Please design the upright that holds a hoverbike's body above its landing skid. Measure from the skid's axis. The skid is a level round tube, 25 mm in diameter, running fore and aft. Directly above it, 307.5 mm up, is the flat underside of a frame rail 25 mm wide, parallel to the skid. The rail's long corners are rounded to 2 mm.

The craft weighs 1,630 N with its rider. Take all of that on one upright, straight down, for a landing on one corner. It stands in a dry hall and never moves relative to its neighbours. Four go on each craft and we build two craft a year, so eight are needed.

A round tube of 25 × 2 mm in 6061-T6 matches both neighbours: it is as wide as the skid below and the rail above, so it overhangs neither. Strength is no problem. Through the vent hole's section, 1,630 N over about 138 mm² is 12 MPa.

The top is sawn square for the flat rail. At the tube's two sides the rail's rounded corners leave a gap, from nothing at the bore to 2 mm at the outside, which the weld fills. The bottom is notched to a 12.5 mm radius so that it sits on the skid without a gap. The tube stops 5 mm short of the skid's axis. Run to the axis, the notch's ears would taper to a feather edge and burn away in welding; cut here, they are still about 1 mm thick.

Welding closes both ends, so a 3 mm hole halfway up lets the hot air out.

The model, in CadQuery:

```python
"""Strut. It lies along x, which points up on the craft; the skid's axis runs along z through the origin."""

import cadquery as cq

TUBE_H = 40
WALL = 2
LOWER_Z = 340
SKID_D = 25
NOTCH_EAR = 5  # a notched tube ends this far short of the other's axis
VENT = 3  # lets the air out of welded hollows
SKID_TOP = LOWER_Z - TUBE_H / 2

STRUT_L = SKID_TOP - SKID_D / 2

tube = (
    cq.Workplane("YZ", origin=(NOTCH_EAR, 0, 0))
    .circle(SKID_D / 2)
    .circle(SKID_D / 2 - WALL)
    .extrude(STRUT_L - NOTCH_EAR)
)
notch = cq.Workplane("XY").circle(SKID_D / 2).extrude(SKID_D, both=True)
vent = (
    cq.Workplane("XY", origin=(STRUT_L / 2, 0, SKID_D / 2))
    .circle(VENT / 2)
    .extrude(-(WALL + 1))
)

result = tube.cut(notch).cut(vent)
```
